- Purpose: cover a quadcopter's flight electronics, let cooling air in, and carry camera and satellite receiver on top.
- Datum: the body's rim, z = 0; x from the centre line, y forward.
- Rim outline: tail at y −82, 138 mm wide at −41, 84 at 32, flat front 108 wide at 104.
- A deck lies inside this outline, 3.4 in from it, and rises to z 2.
- M2.5 threads 6.5 above the rim: one facing forward at (0, 96), two facing aft at (±27, −69.5).
- Leads inside loop up to z 38.
- On top: four rubber balls with 6.5 mm necks for a 2 mm plate, at (±18, 48) and (±18, 78); a receiver cover, 62 across, at (0, −24), with M2.5 threads 21.5 to its left, right and rear. Both need a way for a lead.
- An 8 mm aerial rises at (−33.6, 61); a 6 mm button goes at (26, −51); a buzzer bracket's two M3 screws pass the tail at x ±20.8, z 20.
- The balls carry 5.7 N in all.
- 30 a year; stored at up to 60 °C.

Everything on top wants a level seat, so the roof is flat, 41 mm above the rim. That also gives the print its bed face: the canopy is made upside down in PETG, and its walls lean outward as they rise from the roof.

The shell is 1.6 mm thick and follows the body's waist at the rim. Around the rubber balls the roof is 2 mm, to suit their necks. Slots of 15 × 6 mm pass the leads of camera and receiver.

Upright vents 1.8 mm wide run round the front, waist and tail, with eight more in the roof. They are narrow enough to leave the wall in one piece between them.

At the three fixing points, pads 8 mm wide reach in to the threads. The screw heads sink into them and keep 3.5 mm of plastic beneath. Two more pads take the buzzer's screws, and a thick seat below the roof holds the button.

The seats for the buzzer's screw heads lie at y −68.5, with 5.5 mm of plastic beneath, and the heads bear on them all round. The sloping wall sets that depth: with 8 mm beneath, the seats would lie at y −71, about 0.5 mm outside the wall on the screws' axes, and each head would bear on its lower side only.

The part in build123d (millimetres):

```python
"""Canopy, the way up it is worn. The body's rim, the brief's z = 0, is at z = 81 here."""

import functools
import math
from itertools import accumulate
from build123d import *

UP = (Align.CENTER, Align.CENTER, Align.MIN)
DOWN = (Align.CENTER, Align.CENTER, Align.MAX)
SIDES = (1, -1)  # right, left


def paired(points):
    """Each place on the right, and its twin on the left."""
    return [(side * p[0], *p[1:]) for p in points for side in SIDES]


M3_CLEAR = 3.4
M3_HEAD_ROOM = 6.4
M25_CLEAR, M25_HEAD_ROOM = 2.9, 5.2
TAPE = 1  # double-sided foam tape
RIM_Z = 81
CROWN_Z = 122
SKIN = 1.6
FRONT_Y = 104
PLAN = [(0, -82), (18, -80), (35, -75), (50, -67), (62, -56), (69, -41), (66, -27), (58, -15), (49, -2), (44, 12), (42, 32), (43, 54),
        (49, 68), (58, 78), (62, 86), (61, 95), (59, 102), (54, FRONT_Y)]  # right half, from the tail to the flat front
CROWN = [(0, -58), (10, -57), (20, -54), (28, -49), (34, -43), (38, -34), (37, -24), (34, -14), (31, -2), (29, 12), (28, 32), (28, 52),
         (29, 63), (31, 72), (33, 79), (33, 84), (32, 88), (28, 89)]  # the canopy's flat top
CANOPY_ROWS = [(RIM_Z, 0), (92, 0.18), (103, 0.40), (113, 0.67), (CROWN_Z, 1)]  # height, and how far the plan has drawn in toward the crown
WAIST_SLOT_YS = (12, 22, 32, 42, 52)
BAY_HALF = 26.5
DECK_T = 2
LUG_WIDTH = 8
DECK_TOP = RIM_Z + DECK_T
PLATE_T = 2
DAMPER_D = 12
DAMPER_NECK = 6.5
RADIO = (9, 22, 34)  # the data radio, which stands under the aerial and beside the battery bay
RADIO_AT = (-BAY_HALF - SKIN - TAPE - RADIO[0] / 2, 57)
ROD_AT = (RADIO_AT[0], 61)
ROD_D = 8
VENT_W = 1.8
FRONT_VENT_PITCH, FRONT_VENTS, FRONT_VENT_ZS = 7.4, 5, (85, 115)
WAIST_VENT_ZS = (87, 117)
LOBE_VENT_YS, LOBE_VENT_ZS = (-44, -33, -22, -11), (85, 115)
TAIL_VENT_PITCH = 10.4
TAIL_VENTS = [(0, 96, 117), (1, 87, 117), (2, 87, 95), (2, 107, 117)]  # step from the middle, from, to
ROOF_VENTS = paired([(11, 18), (22, 18), (11, 62), (22, 62)])
ROOF_VENT_L = 14
TIE_HOLE_YS = (0, 66)
CANOPY_SCREW_Z, CANOPY_GRIP = 87.5, 3.5
CANOPY_PADS = [(0, 96, 1), (27, -69.5, -1), (-27, -69.5, -1)]  # x, inner face, way out
STRIP_Z = 101
STRIP_Y = -63
STRIP_GRIP = 5.5  # deep enough in the sloping wall for the screw heads to bear all round
DOME_Y = -24
DOME_SCREWS = [(21.5, 0), (-21.5, 0), (0, -21.5)]
GPS_LEAD_Y = 21
BUTTON_AT = (26, -51)
BUTTON_Z = 117
BUTTON_D = 6
BUTTON_HEAD_D = 8
CAMERA_Y, CAMERA_DAMPERS = 63, paired([(18, 15), (18, -15)])
CAMERA_LEAD_Y = -20
CANOPY_SEATS = [Location((x, y + out * CANOPY_GRIP, CANOPY_SCREW_Z), (-90 * out, 0, 0)) for x, y, out in CANOPY_PADS]
STRIP_SEATS = [Location((side * 2 * TAIL_VENT_PITCH, STRIP_Y - STRIP_GRIP, STRIP_Z), (90, 0, 0)) for side in SIDES]


def normals(half):
    """The outward direction at each point of a half outline."""
    ways = [Vector(1, 0), *((Vector(b) - Vector(p)).normalized() + (Vector(p) - Vector(a)).normalized() for a, p, b in zip(half, half[1:], half[2:])), Vector(-1, 0)]
    return [Vector(w.Y, -w.X).normalized() for w in ways]


def outline(z, half=PLAN, inset=0):
    """The waisted plan at height z, drawn in by inset (one size, or one for each point)."""
    insets = inset if isinstance(inset, list) else [inset] * len(half)
    right = [Vector(*p, z) - n * d for p, n, d in zip(half, normals(half), insets)]
    points = [Vector(-p.X, p.Y, z) for p in right[:0:-1]] + right
    steps = [math.dist(a, b) for a, b in zip(PLAN, PLAN[1:])]
    rate = Vector(-math.dist(half[-1], half[-2]) / steps[-1] * 0.8, 0, 0)
    sides = Edge.make_spline(points, [rate, rate], parameters=[0, *accumulate(steps[::-1] + steps)], scale=False)
    return Face(Wire([sides, Edge.make_line(points[-1], points[0])]))


@functools.cache
def canopy_form(wall=0):
    """The canopy as a solid; with wall, the room inside it."""
    runs = [(Vector(p) - Vector(c)).dot(n) for p, c, n in zip(PLAN, CROWN, normals(PLAN))]
    sections = []
    for k, (z, drawn) in enumerate(CANOPY_ROWS):
        (z0, d0), (z1, d1) = CANOPY_ROWS[max(k - 1, 0)], CANOPY_ROWS[min(k + 1, len(CANOPY_ROWS) - 1)]
        rate = (d1 - d0) / (z1 - z0)
        shift = -wall if k in (0, len(CANOPY_ROWS) - 1) else 0  # the room starts under the rim and ends under the roof
        share = drawn + shift * rate
        half = [(p[0] + (c[0] - p[0]) * share, p[1] + (c[1] - p[1]) * share) for p, c in zip(PLAN, CROWN)]
        sections.append(outline(z + shift, half, [wall * math.hypot(1, run * rate) for run in runs]).outer_wire())
    return Solid.make_loft(sections)


def vents(plane, places):  # upright slots, cut outward from the plane
    with BuildSketch(plane, mode=Mode.PRIVATE) as sketch:
        for across, low, high in places:
            with Locations((across, (low + high) / 2)):
                SlotOverall(high - low, VENT_W, rotation=90)
    return sketch.sketch

with BuildPart() as canopy:
    add(canopy_form())
    with BuildPart(mode=Mode.SUBTRACT):  # the room inside, less its pads
        add(canopy_form(SKIN))
        for x, y, way in CANOPY_PADS:
            with Locations((x, y + way * 8, DECK_TOP + 0.4)):
                Box(LUG_WIDTH, 16, 40, align=UP, mode=Mode.SUBTRACT)
        with Locations(*paired([(2 * TAIL_VENT_PITCH, STRIP_Y - 8, STRIP_Z - 4.5)])):
            Box(LUG_WIDTH, 16, 30, align=UP, mode=Mode.SUBTRACT)
        with Locations((*BUTTON_AT, BUTTON_Z - 3)):
            Cylinder(BUTTON_HEAD_D / 2 + 2, 10, align=UP, mode=Mode.SUBTRACT)
        with Locations(*[(x, CAMERA_Y + y, CROWN_Z - PLATE_T) for x, y in CAMERA_DAMPERS]):
            Cylinder(DAMPER_D / 2, PLATE_T, align=UP, mode=Mode.SUBTRACT)
    extrude(vents(Plane.XZ.offset(-86), paired([(k * FRONT_VENT_PITCH, *FRONT_VENT_ZS) for k in range(1, FRONT_VENTS + 1)])), 22, dir=(0, 1, 0), mode=Mode.SUBTRACT)
    extrude(vents(Plane.XZ.offset(56), set(paired([(k * TAIL_VENT_PITCH, low, high) for k, low, high in TAIL_VENTS]))), 28, dir=(0, -1, 0), mode=Mode.SUBTRACT)
    extrude(vents(Plane.YZ, [(y, *WAIST_VENT_ZS) for y in WAIST_SLOT_YS] + [(y, *LOBE_VENT_ZS) for y in LOBE_VENT_YS]), 75, both=True, mode=Mode.SUBTRACT)
    with Locations(*[Location((0, y, CANOPY_SCREW_Z), (0, 90, 0)) for y in TIE_HOLE_YS]):
        Cylinder(1.5, 120, mode=Mode.SUBTRACT)
    with BuildSketch(Plane.XY.offset(CROWN_Z)):  # the roof's slots and holes
        with Locations(*ROOF_VENTS):
            SlotOverall(ROOF_VENT_L, VENT_W, rotation=90)
        with Locations(*[(x, CAMERA_Y + y) for x, y in CAMERA_DAMPERS]):
            Circle(DAMPER_NECK / 2)
        with Locations(*[(x, DOME_Y + y) for x, y in DOME_SCREWS]):
            Circle(M25_CLEAR / 2)
        with Locations((0, DOME_Y + GPS_LEAD_Y), (0, CAMERA_Y + CAMERA_LEAD_Y)):
            SlotOverall(15, 6)
    extrude(amount=-PLATE_T, mode=Mode.SUBTRACT)
    with Locations((*ROD_AT, CROWN_Z)):
        Cylinder(ROD_D / 2 + 0.5, CROWN_Z - RIM_Z, align=DOWN, mode=Mode.SUBTRACT)
    with Locations((*BUTTON_AT, BUTTON_Z)):
        Cylinder(BUTTON_HEAD_D / 2 + 0.2, 8, align=UP, mode=Mode.SUBTRACT)
        Cylinder(BUTTON_D / 2 + 0.1, 8, align=DOWN, mode=Mode.SUBTRACT)
    for seats, grip, head, clear in ((CANOPY_SEATS, CANOPY_GRIP, M25_HEAD_ROOM, M25_CLEAR), (STRIP_SEATS, STRIP_GRIP, M3_HEAD_ROOM, M3_CLEAR)):
        with Locations(*seats):
            Cylinder(head / 2, 8, align=UP, mode=Mode.SUBTRACT)
            Cylinder(clear / 2, grip + 1, align=DOWN, mode=Mode.SUBTRACT)

result = canopy.part
```
